Each drive wheel of an indoor robot runs in a box that passes through the base plate; this part forms the box's two ends and its outer side. Take x from the wheel's axis, y from the robot's centre line and z from the floor. The wheel is 170 mm across and 45 wide, centred at y = 137.5, z = 85; its hub cap reaches y = 171. It rises 10 mm, or 14 with its rubber stop crushed. The plate's opening is 185 mm long and starts at y = 41.5; the shell's inner face is at y = 178.8. A separate lid closes the box's top at z = 187 and its inner side at y = 42, and a plate closes part of the bottom at z = 38. The wheel can push up with 350 N, which goes through the ends into feet 100 mm long on the base plate. Dusty floors; 400 a year.

Three sides in one sheet make a U with two folds and no seams at the outer corners. It is 184 mm long outside, 0.5 mm clear of the plate's opening at each end. Inside, the tyre has 5.5 mm to either end.

Across the robot there is only 7.8 mm between hub cap and shell. A 1.5 mm wall with its outer face at y = 177 leaves 4.5 mm to the cap and 1.8 mm to the shell.

Strength isn't the limit: half of 350 N in each end, over a foot 100 mm long, is 175/(100 x 1.5) = 1.2 MPa. DC01 folds cleanly and welds to the lid and feet. It is laser cut, folded, welded and then coated black.

The walls run from z = 38 to 187 to meet the lid and the bottom plate. No screw or cable passes through them, so they have no holes. The shape is symmetrical about the axle, so one part serves left and right.

The model, in CadQuery:

```python
"""Housing."""

import cadquery as cq

THIN = 1.5
HOUSING_L, HOUSING_IN, HOUSING_OUT, HOUSING_Z = 184, 42, 177, 38
HOUSING_TOP = 187

width = HOUSING_OUT - HOUSING_IN
height = HOUSING_TOP - HOUSING_Z

inside = (
    cq.Workplane("XY", origin=(0, HOUSING_IN, HOUSING_Z))
    .box(HOUSING_L - 2 * THIN, width - THIN, height, centered=(True, False, False))
    .edges("|Z and >Y")
    .fillet(THIN)
)

housing = (
    cq.Workplane("XY", origin=(0, HOUSING_IN, HOUSING_Z))
    .box(HOUSING_L, width, height, centered=(True, False, False))
    .edges("|Z and >Y")
    .fillet(2 * THIN)
    .cut(inside)
)

result = housing
```
